A small brushed motor drives a servo's gear train through this pinion, at up to 10,800 rpm and 2.4 mN m at stall, in grease. It sits on a knurled 1.0 mm shaft and drives a 41-tooth acetal wheel of module 0.3, 20 degree pressure angle and -0.5 profile shift, 0.9 mm wide, on an axis 7.35 mm away. Taking the wheel's underside as zero, the shaft leaves the motor's nose at -0.4 mm and ends at 1.8 mm; we use 200,000 a year.

With module 0.3 and 7.35 mm between axes, a 41-tooth wheel leaves 49 - 41 = 8 teeth. Eight teeth on a 1 mm shaft leave little metal under the roots, so I shift the profile outward by 0.5 module, which matches the wheel's -0.5. The root is then 1.95 mm across and leaves 0.5 mm round the bore; unshifted it would be 0.35.

A plastic ring that thin would creep and slip on the shaft, so it is free-cutting brass: blanks turned and drilled from bar, then hobbed. The teeth run the full 2.0 mm, so the hob passes straight through. That length covers the 0.9 mm wheel with overlap at both ends and gives the press fit its grip. The bore is 0.95 mm, 0.05 under the shaft. Tooth load is only 2.4 / 1.2 = 2 N, so brass has plenty in hand.

The part in CadQuery (millimetres):

```python
"""Motor pinion. Here z = 0 is its end toward the motor, which sits 0.2 below the wheel's underside."""

import cadquery as cq
from math import acos, cos, pi, radians, sin, tan


class Teeth:
    def __init__(self, count, module, shift, addendum=1.0, dedendum=1.25):
        self.count, self.module, self.shift = count, module, shift
        self.addendum, self.dedendum = addendum, dedendum


MOTOR_PINION = Teeth(8, 0.3, 0.5)
PRESSURE_ANGLE, THINNING, TIP_LAND = 20, 0.02, 0.25
PINION_PRESS = 0.05
SHAFT_D = 1.0
PINION_L = 2.0


def polar(r, angle):
    return r * cos(angle), r * sin(angle)


def half_tooth(gear, r):
    """Half the angle that a tooth spans at the radius r."""
    alpha = radians(PRESSURE_ANGLE)
    roll = acos(min(base_radius(gear) / r, 1))
    return (pi / 2 + 2 * gear.shift * tan(alpha) - THINNING / gear.module) / gear.count + tan(alpha) - alpha - tan(roll) + roll


def base_radius(gear):
    return gear.module * gear.count / 2 * cos(radians(PRESSURE_ANGLE))


def root_radius(gear):
    return gear.module * (gear.count / 2 + gear.shift - gear.dedendum)


def outside_radius(gear):
    """Shortened where the tooth would run to a point."""
    r = gear.module * (gear.count / 2 + gear.shift + gear.addendum)
    while 2 * r * half_tooth(gear, r) < TIP_LAND * gear.module:
        r -= 0.005
    return r


def foot_radius(gear):
    """Where a flank runs smoothly into the full round of the root."""
    r = root_radius(gear)
    while True:
        gap, roll = pi / gear.count - half_tooth(gear, r), acos(min(base_radius(gear) / r, 1))
        if r * cos(gap) - r * sin(gap) * tan(pi / 4 - (gap + roll) / 2) >= root_radius(gear):
            return r
        r += 0.002


def toothed(gear, tooth_at):
    """An involute spur outline, radial under the base circle and never undercut; one tooth points to the angle tooth_at."""
    tip, root, foot, pitch = outside_radius(gear), root_radius(gear), foot_radius(gear), 2 * pi / gear.count
    flank = [(r, half_tooth(gear, r)) for r in (foot + (tip - foot) * f for f in (0, 0.1, 0.2, 0.35, 0.55, 0.75, 1))]
    at_foot, at_tip = flank[0][1], flank[-1][1]
    plan = cq.Workplane("XY").moveTo(*polar(foot, radians(tooth_at) - at_foot))
    for a in (radians(tooth_at) + k * pitch for k in range(gear.count)):
        plan = (
            plan.spline([polar(r, a - half) for r, half in flank[1:]], includeCurrent=True)
            .threePointArc(polar(tip, a), polar(tip, a + at_tip))
            .spline([polar(r, a + half) for r, half in flank[-2::-1]], includeCurrent=True)
            .threePointArc(polar(root, a + pitch / 2), polar(foot, a + pitch - at_foot))
        )
    return plan.close()


pinion = (
    toothed(MOTOR_PINION, 180)
    .extrude(PINION_L)
    .faces(">Z")
    .workplane(origin=(0, 0, 0))
    .hole(SHAFT_D - PINION_PRESS)
)

result = pinion
```
